Design the rear half of a hand-held control box that hangs from the shoulder of a lifting suit. The front half carries the buttons.

Datum: the parting plane x = 0, the rear half toward −x; z = 0 at the box's top, y across.

- Match the front half's outline: half-width 26 mm at the top, 33 mm from 22 to 48 mm down, 25 mm from 84 mm down to the bottom at 138 mm. Corners are R5 at top and bottom, R30 between.
- The front half has bosses for 2.9 × 13 tapping screws at (y, z) = (−18, −7), (±18, −131) and (26, −42). Each screw needs about 8 mm of grip there.
- A stop button on top, at x = 13, y = 10, has a 19 mm knob.
- The box hangs from a snap hook of 4 mm wire, and may be snagged with 100 N.
- A cable enters from below through an M12 gland with a nut of 18 mm across flats.
- Depth behind the parting plane: 32 mm at most.
- Five a year, used with gloves, outdoors.

A hollow shell with deep bosses and an eye would need a costly mould, and five a year won't repay it. I have it sintered in PA12 and dyed black.

The shell is 28 mm deep with a 2.5 mm wall, 5 mm at the top, and its outer edge is rounded to 4 mm for the hand. Four 10 mm square bosses run its full depth. A 6.4 mm bore in each sinks the screw head to 5 mm from the parting plane, which leaves 8 mm of a 13 mm screw for the front half.

The hanging eye is a lug 16 mm wide and 4 mm thick, with an 8 mm hole 14 mm above the top. It lies against the parting plane on this side, so it clears the stop knob by 3.5 mm. At 100 N the 32 mm² beside the hole sees about 3 MPa. The weak spot is the lug's foot, which stands on the free edge of the top wall and bends it. Taken as a beam 15 mm wide, built in at the upper boss and at the far side wall 37 mm away, that wall bears 100 × 37 / 8 = 460 N·mm. At 2.5 mm thick it would have 15.6 mm³ for this, and see about 30 MPa. Sintered PA12 breaks at some 45 MPa, which leaves too little for a sharp corner and repeated snags. So the top wall is thickened inward to 5 mm, which gives it 62.5 mm³ and brings this down to about 7 MPa. The thinner side wall gives a little at the beam's end, but even with both ends free to turn, the top wall would see only 100 × 37 / 4 / 62.5 = 15 MPa.

The 12.3 mm gland hole is in the bottom, 13 mm behind the parting plane. There the nut fits between the two lower bosses.

The halves meet on flat faces without a lip or gasket, which alone would let rain in to the buttons' contacts. So I have the box closed on a bead of soft butyl sealant, laid along the rim and round each of the four screw holes. It stays soft, so the box can still be opened, and is laid afresh each time. Silicone won't do here, as its vapour leaves an insulating film on switch contacts in a closed box.

The model, in FreeCAD:

```python
"""Pendant base. Here z = 0 is the centre of the hanging eye, 14 mm above the box's top."""

import FreeCAD as App
import Part
from FreeCAD import Vector

CLEAR = {3: 3.4, 4: 4.5, 5: 5.5, 6: 6.6, 8: 9}
UP = Vector(0, 0, 1)
OUT = Vector(1, 0, 0)
PENDANT_HALF = 28
PENDANT_W = 50
PENDANT_H = 138
PENDANT_TOP = -14
PENDANT_WALL = 2.5
PENDANT_SIDE = [(PENDANT_W / 2 + bulge, PENDANT_TOP - z) for bulge, z in ((0, PENDANT_H), (0, 84), (8, 48), (8, 22), (1, 0))]  # the head is wider than the grip
PENDANT_SCREWS = [(y, PENDANT_TOP - z) for y, z in ((-18, 7), (-18, PENDANT_H - 7), (18, PENDANT_H - 7), (26, 42))]
PENDANT_GLAND = (-13, 0, PENDANT_TOP - PENDANT_H)


def holes(spots, way, d, depth):
    """Plain holes from these mouths."""
    return [Part.makeCylinder(d / 2, depth, Vector(*spot), way) for spot in spots]


def pendant_half():
    """One half of the pendant's box, open toward x = 0."""
    wall = PENDANT_WALL
    depth = PENDANT_HALF - wall
    side = PENDANT_SIDE + [(-y, z) for y, z in PENDANT_SIDE[::-1]]
    points = [Vector(0, y, z) for y, z in side]
    outer = Part.Face(Part.makePolygon(points + points[:1])).extrude(Vector(-PENDANT_HALF, 0, 0))

    # corners of the outline: the bends of the sides, then the bottom and the top
    bottom = PENDANT_TOP - PENDANT_H
    corners = [e for e in outer.Edges if e.BoundBox.XLength > 1]
    outer = outer.makeFillet(30, [e for e in corners if bottom + 1 < e.CenterOfMass.z < PENDANT_TOP - 1])
    corners = [e for e in outer.Edges if e.BoundBox.XLength > 1]
    outer = outer.makeFillet(5, [e for e in corners
                                 if abs(e.CenterOfMass.z - bottom) < 0.01 or abs(e.CenterOfMass.z - PENDANT_TOP) < 0.01])

    rim = [f for f in outer.Faces if abs(f.CenterOfMass.x) < 0.001][0]
    cavity = Part.Face(rim.OuterWire).makeOffset2D(-wall).extrude(Vector(-depth, 0, 0))
    outer = outer.makeFillet(4, [e for e in outer.Edges if e.CenterOfMass.x < 1 - PENDANT_HALF])
    bosses = [Part.makeBox(depth, 10, 10, Vector(-depth, y - 5, z - 5)) for y, z in PENDANT_SCREWS]
    return outer.cut(cavity).multiFuse(bosses).removeSplitter()


base = pendant_half()  # closed on a bead of butyl sealant, along the rim and round the screw holes

# thickens the top wall to 5 mm, as the lug bends it
depth = PENDANT_HALF - PENDANT_WALL
top = Part.makeBox(depth, PENDANT_W + 1, 3, Vector(-depth, -(PENDANT_W + 1) / 2, PENDANT_TOP - 5))

# lug for the snap hook
lug = Part.makeBox(4, 16, 1 - PENDANT_TOP, Vector(-4, -8, PENDANT_TOP - 1))
lug = lug.fuse(Part.makeCylinder(8, 4, Vector(-4, 0, 0), OUT))
lug = lug.cut(Part.makeCylinder(4, 4, Vector(-4, 0, 0), OUT))

base = base.multiFuse([top, lug]).removeSplitter()

screws = [(-PENDANT_HALF, *s) for s in PENDANT_SCREWS]
for tool in (holes(screws, OUT, 6.4, PENDANT_HALF - 5)
             + holes(screws, OUT, CLEAR[3], PENDANT_HALF)
             + holes([PENDANT_GLAND], UP, 12.3, PENDANT_WALL)):
    base = base.cut(tool)

result = base.removeSplitter()
Part.show(result)
```
